The top cap of a console, a 3 mm ABS moulding with a touch display and an emergency stop in it, needs four supports that tie it to a steel plate below. At each one, the cap's flat underside lies 27 mm above the plate and parallel to it, an M4 screw comes up square through the plate and stands 7 mm proud, and the edge of the display's window runs 10 mm from the screw's axis. A palm that strikes the stop may put 200 N down through a single support, the cap comes off for service, and 800 supports are needed a year.

The job is a column with a thread in its foot, so I make it round and turn it from ABS rod, which can be cemented to the cap. Both ends come off the lathe square, and the length of 27 mm sets the cap's height without shims.

The diameter is 14 mm. That leaves 3 mm to the window's edge, where the display has to be sealed, and still gives a bond of about 140 mm² at the top. Under the palm's 200 N the ring of plastic round the hole sees less than 2 MPa.

The thread is a brass M4 insert, melted into a blind hole of 5.6 mm, 10 mm deep. It survives repeated service, which a thread cut in ABS would not, and the 7 mm of screw never reaches the bottom. The edges have a small chamfer. There is no left or right, so the same piece fits all four places.

The model, in build123d:

```python
"""Cap boss."""

from collections import namedtuple
from build123d import *

Z = Vector(0, 0, 1)
UP = (Align.CENTER, Align.CENTER, Align.MIN)
LEAD = 0.3
HEAD_DEPTH = 30
WALL = 3
CAP_BOSS_D, INSERT_D, INSERT_L = 14, 5.6, 8  # hole for an M4 heat-set insert, whose 6.3 knurl melts into the wall
Bore = namedtuple("Bore", "at way d depth kind blind mouth pitch")


def drilled(at, way, d, depth, blind=False, mouth=0):
    return Bore(Vector(at), way, d, depth, "drill", blind, mouth, 0)


def pilot(hole):
    """Diameter and full depth of the drill that opens a hole."""
    d = hole.d - {"drill": 0, "ream": 0.2, "tap": hole.pitch}[hole.kind]
    return round(d + 0.001, 1), hole.depth + hole.blind * 3 * hole.pitch


def on(at, way=Z):
    """A place whose z axis points the given way."""
    return Location(Plane(at, z_dir=way))


def cut_holes(holes):
    for hole in holes:
        d, depth = pilot(hole)
        with Locations(on(hole.at, hole.way)):
            Cylinder(hole.d / 2, hole.depth, align=UP, mode=Mode.SUBTRACT)
            if hole.mouth:
                Cone(hole.mouth / 2, d / 4, hole.mouth / 2 - d / 4, align=UP, mode=Mode.SUBTRACT)
            if hole.blind:
                Cylinder(d / 2, depth, align=UP, mode=Mode.SUBTRACT)
                with Locations((0, 0, depth)):
                    Cone(d / 2, 0, 0.3 * d, align=UP, mode=Mode.SUBTRACT)


def outline(points, radius=0):
    """A polygon, with its corners rounded."""
    with BuildSketch() as sketch:
        with BuildLine():
            Polyline(points, close=True)
        make_face()
        if radius:
            fillet(sketch.vertices(), radius)
    return sketch.sketch


def half_section(points):
    """The (radius, z) outline of a turned piece."""
    return Plane.XZ * outline(points)


def ring_section(bore, d, z0, z1, edge=LEAD):
    return half_section([(bore / 2, z0), (d / 2 - edge, z0), (d / 2, z0 + edge), (d / 2, z1 - edge), (d / 2 - edge, z1), (bore / 2, z1)])


CAP_BOSS_L = HEAD_DEPTH - WALL
CAP_BOSS_HOLE = drilled((0, 0, 0), Z, INSERT_D, INSERT_L + 2, blind=True)

with BuildPart() as boss:
    revolve(ring_section(0, CAP_BOSS_D, 0, CAP_BOSS_L), Axis.Z)
    cut_holes([CAP_BOSS_HOLE])

result = boss.part
```
